Under the front edge of a liquid chromatography detector, a steel waste tube of 1.6 mm outside diameter has to be guided on its way down, so that it doesn't wander in front of the instrument. The part shares two M4 screws, 22 mm apart and 13 mm behind the chassis front, with a polypropylene drip tray, and lies under the tray's flat flange, which begins 7 mm behind that front; the tube comes down 16 to 29 mm ahead of it. It carries less than 1 N, may be wetted by water, methanol or acetonitrile, and is needed 600 times a year.

With under 1 N to carry and a flat flange to lie on, a flat plate is enough. It is laser-cut from 1.5 mm aluminium 5052, which needs no coating against these liquids, and tumbled to take the burrs off the edges that the tube touches.

The plate is 32 x 48 mm and reaches 29 mm ahead of the chassis front. A slot 5 mm wide runs in from its front edge for 13 mm, so a tube can be laid in sideways with its fitting already on. Beside it a closed eye of 4.5 mm takes a tube that is threaded through and must not slip out.

At the rear are two 4.5 mm holes for the shared screws. Their heads bear on this metal plate, which spreads their pressure over the softer polypropylene flange.

The model, in CadQuery:

```python
"""Tube bracket."""

import cadquery as cq

CLEAR = {2: 2.4, 3: 3.4, 4: 4.5}
T = 1.5
TRAY_X = 123
TRAY_SCREWS = [(TRAY_X - 11, 13), (TRAY_X + 11, 13)]

bracket = (
    cq.Workplane("XY")
    .center(0, -5)
    .rect(32, 48)
    .extrude(T)
    .edges("|Z")
    .fillet(2)
    .faces(">Z")
    .workplane(origin=(0, 0, T))
    .pushPoints([(-6, -28)])  # slot and eye that guide the waste line
    .slot2D(24, 5, 90)
    .cutThruAll()
    .faces(">Z")
    .workplane(origin=(0, 0, T))
    .pushPoints([(6, -22)] + [(x - TRAY_X, y) for x, y in TRAY_SCREWS])
    .hole(CLEAR[4])
)

result = bracket
```
